On a lathe's tool turret, coolant has to cross from a fixed steel ring to whichever station of the turning steel drum is cutting. The ring has a pocket of 14 mm diameter, 10 mm deep, fed by a 6 mm hole in the middle of its floor. The drum's flat face runs 6 mm beyond the pocket's mouth, and its 5 mm inlets stop in line with the pocket. We need the piece that bridges this gap, stays against the drum as it wears, and can be changed without tools once the drum is off. Coolant is water-based, at up to 3 bar, with fine chips about. Between cuts the drum slides past at up to 1.4 m/s. 120 a year.

The piece must seal against a moving steel face and follow its own wear, so I let the coolant do the pushing. It is a plain sleeve, loose in the pocket: 13.94 mm outside in a 14 mm bore. At 3 bar the pressure on its back end, 124 mm², pushes with up to 37 N; no spring is needed, and nothing fastens it.

It is 15.4 mm long, 0.6 less than the 10 of the pocket plus the 6 of the gap. Against the drum it has 9.4 mm in the pocket and 6 outside, so more of it is guided than stands free and the passing drum can't tip it far. At the full 16 mm it would have no end play: with tolerances of 0.2 mm on its length and on the pocket's depth, and 0.1 mm on the gap, it could come out 0.5 mm too long, and the drum would then nip it against the pocket's floor. The 0.6 leaves it at least 0.1 mm to float and lets the coolant in behind it. The bore is 6 mm, like the feed hole, which leaves a wall of 4 mm; inside the chamfer, 3 mm of it rubs.

CuSn12 bronze runs on steel with only coolant to wet it, and wears before the drum does. It is turned from bar in one chucking and parted off. Both outer edges have 1 mm chamfers: they lead it into the pocket and over the drum's inlets, and it can go in either way round.

CAD program (FreeCAD, mm):

```python
"""Coolant bush. The coolant's pressure holds it against the drum."""

import FreeCAD as App
import Part
from FreeCAD import Vector

DRUM_Z = (24, 104)
COOLANT_D = 6
BUSH_D = 14
BUSH_Z = 8
BUSH_PLAY = 0.6  # end play; tolerances take up to 0.5 of it


def turned(points):
    """Corners (r, z) revolved about z."""
    corners = [Vector(r, 0, z) for r, z in points]
    face = Part.Face(Part.makePolygon(corners + corners[:1]))
    return face.revolve(Vector(0, 0, 0), Vector(0, 0, 1), 360)


r, top = BUSH_D / 2 - 0.03, DRUM_Z[0] - BUSH_Z - BUSH_PLAY
bush = turned([(COOLANT_D / 2, 0), (r - 1, 0), (r, 1), (r, top - 1), (r - 1, top), (COOLANT_D / 2, top)])

result = bush
Part.show(result)
```
